This is the left half of a survey drone's fuselage skin, 60 a year; it meets the right half on the centre plane and is glued over cross frames and 24 mm seam strips (x aft from the nose, z up from the ground, y from the centre, mm). Inside lies a tank 164 wide; the rear end, at x 1,609, fits a firewall 116 wide from z 334 to 454, and a wing root of 345 chord meets the side at y 112, its leading edge at x 617, z 406, 2° nose-up. Through the side at (x, z) pass a 35 wing tube (729, 414), a 10 pin (822, 407), plugs of 22 (669, 411) and 16 (779, 410) and a 16 tail tube (1,540, 411.5); 10 mm leg spacers pass the belly at y 45, x 538, 574, 1,024 and 1,060, and hatches on the centre line reach y 69 below (x 200 to 454) and y 50 above (402 to 628, 648 to 802). Smaller openings there serve the pitot hose (above, x 146 to 190, to y 5), the satellite aerial (above, 286 to 344, to y 30) and the ignition unit (below, 1,454 to 1,580, to y 34). The side also takes the tail's 3 mm lead (1,493, 411.5), a 6 mm static port (604, 311), four M3 aerial screws (1,043, 382; 1,061, 361; 1,083, 382; 1,101, 361) and two 2.9 mm screws of the belly plate (1,473, 357; 1,571, 357). The belly takes an 8 mm vent bush (x 940, y 24), a 20 mm aerial stem (x 1,112, y 30) and three 8 mm drains (x 652, 868 and 896, y 18), and the back an M3 cover screw (x 812, y 58).

At 60 a year a 1.6 m shell suits a single forming mould, so I vacuum-form it from 3 mm polycarbonate and rout the edges and holes. The sheet spans 213 mm and is drawn to 373 round the section, so it thins to 1.7 on average; a 1.5 mm sheet would end at 0.9, not at the 1.5 wall drawn. The centre plane is the natural parting line: back and belly fall away from it by 3°, which is the draft, and the section's corners are rounded so that the sheet does not thin sharply. Petrol crazes and cracks polycarbonate, so the shell is painted with a two-part polyurethane that suits it, in the tank bay on the inside too, with the glue lines masked.

The body is 95 mm wide from the centre, which clears the tank's 82 with the wall. A shoulder swells from the side out to y 111.8 and takes up the wing's section, so the root closes against a face that matches it at the front. Toward the rear the shoulder is fuller than the wing, by up to 5 mm, and its blunt edge ends 20 mm behind the wing's, so that the sheet can be formed round it.

The hatches lie across the seam, so each is an open notch in the edge, quick to rout. Side holes are larger than what passes: 36 for the wing tube and 2 mm over for the plugs, because frames and ribs inside locate those parts. The seam edge is trimmed back 0.08 mm for glue. Two round notches beside the belly hatch give room for fingers.

The part in CadQuery (millimetres):

```python
"""Left shell."""

import math
import cadquery as cq

SEAM = 0.08
CLEAR = {2.9: 3.2, 3: 3.4}  # clearance holes
WALL = 1.5
CROWN = 3  # back and belly fall away from the centre seam, as draft
HALF_WIDTH, BELLY, BACK = 95, 241, 454
TAIL_HALF_WIDTH, TAIL_BELLY, TAIL_END = 58, 334, 1609
HULL = [  # x, half width, belly, back, upper and lower corner radius
    (0, 11, 286, 326, 9, 9),
    (4, 25, 273, 340, 21, 19),
    (18, 43, 259, 360, 35, 28),
    (58, 67, 247, 389, 46, 30),
    (110, 82, 243, 413, 48, 28),
    (170, 90, BELLY, 431, 44, 25),
    (260, 94, BELLY, 448, 34, 22),
    (380, HALF_WIDTH, BELLY, BACK, 26, 22),
    (1000, HALF_WIDTH, BELLY, BACK, 26, 22),
    (1115, HALF_WIDTH, 255, BACK, 26, 22),
    (1220, 88, 286, BACK, 26, 22),
    (1340, 71, 319, BACK, 25, 18),
    (1440, TAIL_HALF_WIDTH, TAIL_BELLY, BACK, 24, 14),
    (TAIL_END, TAIL_HALF_WIDTH, TAIL_BELLY, BACK, 24, 14),
]
HULL_LOFTS = [(0, 7, 26), (7, 8, 1), (8, 12, 14), (12, 13, 1)]  # first row, last row, spans
NOTCH_WIDTH, NOTCH_R = 16, 4
NOTCHES = {  # openings on the seam: from x, to x, half width, 1 in the back or -1 in the belly
    "pitot": (146, 190, 5, 1),
    "aerial": (286, 344, 30, 1),
    "hatch": (402, 628, 50, 1),
    "tank": (648, 802, 50, 1),
    "payload": (200, 454, 69, -1),
    "ignition": (1454, 1580, 34, -1),
}
SCALLOPS_X, SCALLOP_Z, SCALLOP_D = (255, 400), 243, 36  # finger notches beside the payload tray
DRAINS_X, DRAIN_Y, DRAIN_D = (652, 868, 896), 18, 8  # they drain and air the tank bay
STATIC_PORT, STATIC_D = (604, 311), 6
AERIAL_SCREWS = [(1043, 382), (1061, 361), (1083, 382), (1101, 361)]  # x, z on the left wall
BELLY_AERIAL_AT = (1112, -30)
COVER_SCREW = (812, 58)
BELLY_SCREWS_X, BELLY_SCREWS_Z = (1473, 1571), 357
VENT_AT = (940, -24)
SMALL_BUSH_D = 8
WING = cq.Location((617, 0, 406), (0, 1, 0), 2)
ROOT_Y = 112
WING_FLANKS = {1: [(8, 52), (40, 26), (130, 12), (340, 0), (400, -9.6)], -1: [(8, 26), (38, 10), (235, -2.6)]}
SHOULDER_CHORD, SHOULDER_EDGE, SHOULDER_Y = 363, 3.5, ROOT_Y - 0.2
SHOULDER_BLEND = [(80, 7.5), (93, 6), (96.5, 2.8), (101, 1), (SHOULDER_Y - 1, 0), (SHOULDER_Y, -1)]  # y, and how far it stands out from the wing's section
SPAR = (112, 11.7)
JOINER_D = 35
PIN = (205, 8.5)
PIN_D = 10
POWER_PLUG, SIGNAL_PLUG = (52, 7, 22), (162, 9.5, 16)  # x, z, diameter
TAIL_AT, TAIL_TILT = (1368, 84, 424), 25
TAIL_TUBE_X = 172
TAIL_PLUG = (125, 0, 10)  # x, z, diameter
LEGS_X = (556, 1042)
LEG_SCREWS = (36, 90)


def sin(a):
    return math.sin(math.radians(a))


def cos(a):
    return math.cos(math.radians(a))


def tan(a):
    return math.tan(math.radians(a))


def wing_point(x, z):
    """x and z in the fuselage of a point in the wing's frame."""
    at = (WING * cq.Location(cq.Vector(x, 0, z))).toTuple()[0]
    return at[0], at[2]


HULL_STEPS = [math.hypot(b[0] - a[0], 2 * max(abs(v - u) for u, v in zip(a[1:4], b[1:4]))) for a, b in zip(HULL, HULL[1:])]
HULL_RUN = [sum(HULL_STEPS[:i]) for i in range(len(HULL))]
HULL_RATES = [[(v - u) / h for u, v in zip(a, b)] for a, b, h in zip(HULL, HULL[1:], HULL_STEPS)]
HULL_SLOPES = [HULL_RATES[0], *([2 * p * q / (p + q) if p * q > 0 else 0 for p, q in zip(a, b)] for a, b in zip(HULL_RATES, HULL_RATES[1:])), HULL_RATES[-1]]


def hull_row(s, wall=0.0):
    """The row at run s along smooth curves through the rows, wall inside the outer face."""
    k = min(max(sum(run <= s for run in HULL_RUN) - 1, 0), len(HULL_STEPS) - 1)
    h = HULL_STEPS[k]
    t = (s - HULL_RUN[k]) / h
    ends = list(zip(HULL[k], HULL[k + 1], HULL_SLOPES[k], HULL_SLOPES[k + 1]))
    row = [(1 + 2 * t) * (1 - t) ** 2 * a + t * (1 - t) ** 2 * h * p + t * t * (3 - 2 * t) * b + t * t * (t - 1) * h * q for a, b, p, q in ends]
    rate = [6 * t * (1 - t) * (b - a) / h + (1 - t) * (1 - 3 * t) * p + t * (3 * t - 2) * q for a, b, p, q in ends]
    shift = wall * max(0, 1 - row[0] / 60) ** 2
    inner = [row[i] + rate[i] / rate[0] * shift + side * wall * math.hypot(1, rate[i] / rate[0]) for i, side in ((1, -1), (2, 1), (3, -1))]
    return (row[0] + shift, *inner, row[4] - wall, row[5] - wall)


def hull_at(x, wall=0.0):
    low, high = 0, HULL_RUN[-1]
    for _ in range(40):
        middle = (low + high) / 2
        low, high = (middle, high) if hull_row(middle, wall)[0] < x else (low, middle)
    return hull_row(low, wall)


def hull_wire(row, seam):
    """The right half of a section, from y = seam."""
    x, half, belly, back, upper, lower = row
    top, bottom = back - (half - upper) * tan(CROWN) - upper / cos(CROWN), belly + (half - lower) * tan(CROWN) + lower / cos(CROWN)
    corner = lambda r, z, angles: [(half - r + r * cos(a), z + r * sin(a)) for a in angles]
    turn = 90 - CROWN
    a, b, c = corner(upper, top, (turn, turn / 2, 0))
    d, e, f = corner(lower, bottom, (0, -turn / 2, -turn))
    return (
        cq.Workplane("YZ", origin=(x, 0, 0))
        .moveTo(seam, back - seam * tan(CROWN))
        .lineTo(*a)
        .threePointArc(b, c)
        .lineTo(*d)
        .threePointArc(e, f)
        .lineTo(seam, belly + seam * tan(CROWN))
        .close()
        .val()
    )


def hull_loft(k, wall, seam, past):
    first, last, spans = HULL_LOFTS[k]
    rows = [hull_row(HULL_RUN[first] + (HULL_RUN[last] - HULL_RUN[first]) * i / spans, wall) for i in range(spans + 1)]
    if last == len(HULL) - 1:
        rows[-1] = (rows[-1][0] + past, *rows[-1][1:])
    return cq.Solid.makeLoft([hull_wire(row, seam) for row in rows], spans == 1)


def flank(side, wall):
    """One side of the shoulder's section, wall inside its face: its arcs from the nose, and its end."""
    x, z, heading, arcs = 0, 0, 90, []
    for r, to in WING_FLANKS[side]:
        cx, cz = x + r * sin(heading), z - r * cos(heading)
        arcs.append([(cx - (r - wall) * sin(a), side * (cz + (r - wall) * cos(a))) for a in (heading, (heading + to) / 2, to)])
        x, z, heading = cx - r * sin(to), cz + r * cos(to), to
    start, slope = arcs[-1][-1], (SHOULDER_EDGE - z) / (SHOULDER_CHORD - x)
    return arcs, (SHOULDER_CHORD, start[1] + side * (SHOULDER_CHORD - start[0]) * slope)


def shoulder_wire(y, inside):
    """The shoulder's section, with its round trailing edge."""
    upper, upper_end = flank(1, inside)
    lower, lower_end = flank(-1, inside)
    outline = cq.Workplane("XZ", origin=(0, y, 0)).moveTo(*upper[0][0])
    for _, middle, end in upper:
        outline = outline.threePointArc(middle, end)
    outline = (
        outline.lineTo(*upper_end)
        .threePointArc((SHOULDER_CHORD + 0.9 * (SHOULDER_EDGE - inside), 0), lower_end)
        .lineTo(*lower[-1][-1])
    )
    for start, middle, _ in reversed(lower):
        outline = outline.threePointArc(middle, start)
    return outline.close().val()


def hull_half(wall, seam, past):
    """The right half of the fuselage with its wing shoulder, as a solid."""
    lofts = [hull_loft(k, wall, seam, past) for k in range(len(HULL_LOFTS))]
    blend = SHOULDER_BLEND
    if wall:
        blend = [(y - wall * lean, out - wall) for (y, out), lean in zip(SHOULDER_BLEND, (0, 0.4, 0.6, 0.25))] + [(SHOULDER_Y - wall, -wall)]
    shoulder = cq.Solid.makeLoft([shoulder_wire(y, -out) for y, out in blend], True).moved(WING)
    return cq.Workplane(obj=lofts[0].fuse(*lofts[1:], shoulder).clean())


def notch_line(name):
    """Ends of the middle line of an opening, in x and z, and its half width."""
    x0, x1, half, side = NOTCHES[name]
    return [(x, hull_at(x, WALL / 2)[3 if side > 0 else 2] - side * half / 2 * tan(CROWN)) for x in (x0 + NOTCH_WIDTH / 2, x1 - NOTCH_WIDTH / 2)], half


def roof(y):
    return BACK - abs(y) * tan(CROWN)


def side_holes():
    """Round holes in the fuselage wall: x, z, diameter."""
    holes = [(*wing_point(*SPAR), JOINER_D + 1), (*wing_point(*PIN), PIN_D + 0.2)]
    holes += [(*wing_point(x, z), d + 2) for x, z, d in (POWER_PLUG, SIGNAL_PLUG)]
    tail_z = TAIL_AT[2] + (TAIL_HALF_WIDTH - WALL / 2 - TAIL_AT[1]) * tan(TAIL_TILT)
    holes += [(TAIL_AT[0] + x, tail_z, d) for x, d in ((TAIL_TUBE_X, 20), (TAIL_PLUG[0], 12))]
    holes += [(x, BELLY_SCREWS_Z, CLEAR[2.9]) for x in BELLY_SCREWS_X]
    return holes + [(*STATIC_PORT, STATIC_D), *((x, z, CLEAR[3]) for x, z in AERIAL_SCREWS)]


def belly_holes():
    """Holes in the belly for the leg spacers, the tank's vent, the aerial and the drains: x, y, diameter."""
    holes = [(x + i * LEG_SCREWS[0] / 2, LEG_SCREWS[1] / 2, 11) for x in LEGS_X for i in (-1, 1)]
    holes += [(x, abs(y), d) for (x, y), d in ((VENT_AT, SMALL_BUSH_D), (BELLY_AERIAL_AT, 22))]
    return holes + [(x, DRAIN_Y, DRAIN_D) for x in DRAINS_X]


def fuselage_blank():
    shell = hull_half(0, SEAM, -SEAM).cut(hull_half(WALL, -1, 1))
    for name in NOTCHES:
        (a, b), half = notch_line(name)
        run, rise = b[0] - a[0], b[1] - a[1]
        notch = (
            cq.Workplane("XZ", origin=((a[0] + b[0]) / 2, -5, (a[1] + b[1]) / 2))
            .slot2D(math.hypot(run, rise) + NOTCH_WIDTH, NOTCH_WIDTH, math.degrees(math.atan2(rise, run)))
            .extrude(-half - 5)
            .faces(">Y")
            .edges()
            .fillet(NOTCH_R)
        )
        shell = shell.cut(notch)
    scallops = (
        cq.Workplane("XZ", origin=(0, 50, 0))
        .pushPoints([(x, SCALLOP_Z) for x in SCALLOPS_X])
        .circle(SCALLOP_D / 2)
        .extrude(-60)
    )
    return shell.cut(scallops)


def fuselage_half():
    in_side = cq.Workplane("XZ", origin=(0, 45, 0))
    for x, z, d in side_holes():
        in_side = in_side.pushPoints([(x, z)]).circle(d / 2).extrude(-80)
    in_belly = cq.Workplane("XY", origin=(0, 0, BELLY - 5))
    for x, y, d in belly_holes():
        in_belly = in_belly.pushPoints([(x, y)]).circle(d / 2).extrude(30)
    x, y = COVER_SCREW
    cover_screw = (
        cq.Workplane(cq.Plane(origin=(x, y, roof(y)), xDir=(1, 0, 0), normal=(0, sin(CROWN), cos(CROWN))))
        .workplane(offset=2)
        .circle(CLEAR[3] / 2)
        .extrude(-6)
    )
    return fuselage_blank().cut(in_side).cut(in_belly).cut(cover_screw)


part = fuselage_half()

result = part.mirror("XZ")
```
